This plate joins a robot's turning waist ring to its torso and takes the drive. Heights from the desk, front at -y, angles from +x.
- Ring: bore radius 46.5; bosses end at 51.5 on radius 43 at 25°, 155°, 270°; key 5 x 4.4 at 90°.
- Torso: foot at 57, bore radius 46.5 up to 60. M3 screws rise through those bosses into its three lugs, 8.8 wide, which stand on 57 and reach in to radius 38.6.
- Drive: a coupling slider, 4.5 thick, lies at 54 and slides fore and aft; its 5.3 mm slots need guides at y = -12.3 and 35. It is a disc of radius 15.2 with a tail, 13 wide, back to y = 41, and has an 8 x 14 window about y = 20.5. A fixed servo boss reaches radius 8.7, height 53.25.
- A fixed chimney, 17.5 diameter, stands at radius 25.5 in front. Travel ends on it at ±85°, with 1 N m.
- Circuit board: 64 x 30, underside 62.5, holes 56 x 11 apart about y = 15.5, and an 8.5 hole at y = 17, through which a loom is tied at height 84. Its 12-way plug is pressed in at y = 8.5.
- 50 a year.

Pins, posts and rim can all stand on one side of a disc, so this prints flat in PETG, without supports. The disc is 2.5 mm thick.

Its rim has radius 46.3 and runs up to 60, so the same surface centres ring and torso on each other. Three bosses fill the height to 57, and the torso's screws clamp through them. A notch at the back takes the ring's key.

The chimney passes through a curved slot, 18.7 mm wide, whose ends are the stops at ±85°. At 1 N m they take 39 N, so no extra stop piece is needed. An 18.6 mm hole clears the servo's boss by 0.6 mm.

Two 5 mm pins guide the slider. Four posts carry the board, and a pedestal stands under its middle, through the slider's window. Because of the board's hole the pedestal touches the board only from y = 20 back, 11.5 mm behind the 12-way plug, and the front posts are 56 mm apart, so with these alone the board would bend as that plug goes in. Two rests, 4 mm in diameter and up to 62.5, therefore back it at x = ±18, y = 8.5, where they clear slider and chimney by 2 mm. They cut the span to 36 mm and, as (36/56)³ = 0.27, the bend to about a quarter. From the pedestal a bar rises through the board's hole, necked at 84 for the cable tie.

The part in build123d (millimetres):

```python
"""Waist deck."""

import math
from build123d import *

WALL = 2.4
PLATE = 2.5
RUN = 0.3
PUSH = 0.2
LEAD_IN = 0.5
BOSS_D = 8.8
M3_CLEAR = 3.4
SMALL_PILOT = 1.7
POST_D = 6
REST_D = 4
SMALL_SHORT = 6
WAIST_R = 49
TORSO_Z = 57
RING_BORE = WAIST_R - PLATE
TORSO_CIRCLE, TORSO_ANGLES = 43, (25, 155, 270)  # uneven, so that the torso fits one way
DECK_Z, DECK_RIM, DECK_HUB_BORE, DECK_KEY = 51.5, 3, 18.6, (5, 4.4)
DECK_TOP = DECK_Z + PLATE
CHIMNEY_R = 25.5
CHIMNEY_D = 17.5
SLIDER_FLOOR = 1.5
GUIDE_D = 5
GUIDES_Y = (-12.3, 35)
WAIST_RANGE = 80
OVERRUN = 5
HORN_T = 1.5
HORN_FLOAT = 0.75
SLIDER_T = SLIDER_FLOOR + HORN_T + 2 * HORN_FLOAT
DIST_HOLES = (56, 11)
DIST_HOLES_Y = -3.5
DIST_AT = (0, 19, 62.5)
DIST_RESTS = [(-18, 8.5), (18, 8.5)]  # beside the 12-way plug, clear of slider and chimney
TIE_W = 2.5
ANCHOR_W, ANCHOR_T, ANCHOR_NECK, ANCHOR_END = 6, 5, 4.5, 3.5
POST_Y = 17
POST_TIE_Z = 84
PEDESTAL_L = 12
UP = (Align.CENTER, Align.CENTER, Align.MIN)
DOWN = (Align.CENTER, Align.CENTER, Align.MAX)


def polar(radius, angle):
    return radius * math.cos(math.radians(angle)), radius * math.sin(math.radians(angle))


def corners(size, x=0, y=0):
    return [(x + i * size[0] / 2, y + j * size[1] / 2) for i in (-1, 1) for j in (-1, 1)]


def level(z):
    return Plane.XY.offset(z)


def turned(profile):
    """A solid of revolution about Z from (radius, height) corners."""
    with BuildPart() as part:
        with BuildSketch(Plane.XZ):
            Polygon(*profile, align=None)
        revolve(axis=Axis.Z)
    return part.part


def anchor_outline(length):
    """A bar that ends just past y = 0, where it is necked for a cable tie."""
    wide, neck, seat = ANCHOR_W / 2, ANCHOR_NECK / 2, TIE_W / 2 + PUSH
    flank = [(wide, -length), (wide, neck - wide - seat), (neck, -seat), (neck, seat), (wide, seat + wide - neck), (wide, ANCHOR_END)]
    with BuildSketch() as outline:
        Polygon(*flank, *[(-x, y) for x, y in flank[::-1]], align=None)
    return outline.sketch


outer, top = RING_BORE - PUSH, DECK_TOP
posts = corners(DIST_HOLES, DIST_AT[0], DIST_AT[1] + DIST_HOLES_Y)
rim_top, swing = TORSO_Z + DECK_RIM, WAIST_RANGE + OVERRUN
screws = [polar(TORSO_CIRCLE, a) for a in TORSO_ANGLES]
with BuildPart() as deck:
    # A disc whose rim centres ring and torso on each other
    add(turned([(0, DECK_Z), (outer - LEAD_IN, DECK_Z), (outer, DECK_Z + LEAD_IN), (outer, rim_top - LEAD_IN), (outer - LEAD_IN, rim_top),
                (outer - WALL, rim_top), (outer - WALL, top), (0, top)]))
    with BuildPart():
        with BuildSketch(level(top)):
            with Locations(*screws):
                Circle(BOSS_D / 2)
            Circle(outer - 1, mode=Mode.INTERSECT)
        extrude(amount=TORSO_Z - top)
    with BuildSketch(level(TORSO_Z)):
        for angle in TORSO_ANGLES:
            SlotCenterPoint(polar(TORSO_CIRCLE + 3, angle), polar(TORSO_CIRCLE, angle), BOSS_D + 2 * RUN)
    extrude(amount=DECK_RIM, mode=Mode.SUBTRACT)
    # Two pins that guide the coupling's slider fore and aft
    with Locations(*[(0, y, top) for y in GUIDES_Y]):
        add(turned([(0, 0), (GUIDE_D / 2, 0), (GUIDE_D / 2, SLIDER_T), (GUIDE_D / 2 - LEAD_IN, SLIDER_T + LEAD_IN), (0, SLIDER_T + LEAD_IN)]))
    # Posts for the board, a pedestal under its middle, and on that the bar that the loom is tied to
    with Locations(*[(x, y, top) for x, y in posts]):
        Cylinder(POST_D / 2, DIST_AT[2] - top, align=UP)
    with Locations(*[(x, y, DIST_AT[2]) for x, y in posts]):
        Cylinder(SMALL_PILOT / 2, SMALL_SHORT, align=DOWN, mode=Mode.SUBTRACT)
    with Locations((0, POST_Y - ANCHOR_T / 2, top)):
        Box(ANCHOR_W, PEDESTAL_L, DIST_AT[2] - top, align=(Align.CENTER, Align.MIN, Align.MIN))
    extrude(Pos(0, POST_Y, POST_TIE_Z) * (Plane.XZ * anchor_outline(POST_TIE_Z - DIST_AT[2])), ANCHOR_T / 2, both=True)
    # Two rests that back the board while the loom is plugged in
    with Locations(*[(x, y, top) for x, y in DIST_RESTS]):
        Cylinder(REST_D / 2, DIST_AT[2] - top, align=UP)
    # The slot's ends meet the chimney, and so stop the waist
    with BuildSketch(level(DECK_Z)):
        slack = math.degrees(2 * RUN / CHIMNEY_R)
        SlotArc(CenterArc((0, 0), CHIMNEY_R, 270 - swing + slack, 2 * (swing - slack), mode=Mode.PRIVATE), CHIMNEY_D + 4 * RUN)
        Circle(DECK_HUB_BORE / 2)
        with Locations(*screws):
            Circle(M3_CLEAR / 2)
        with Locations((0, RING_BORE)):
            Rectangle(DECK_KEY[0] + 2 * PUSH, DECK_KEY[1] + 4 * RUN)
    extrude(amount=rim_top - DECK_Z, mode=Mode.SUBTRACT)

result = deck.part
```
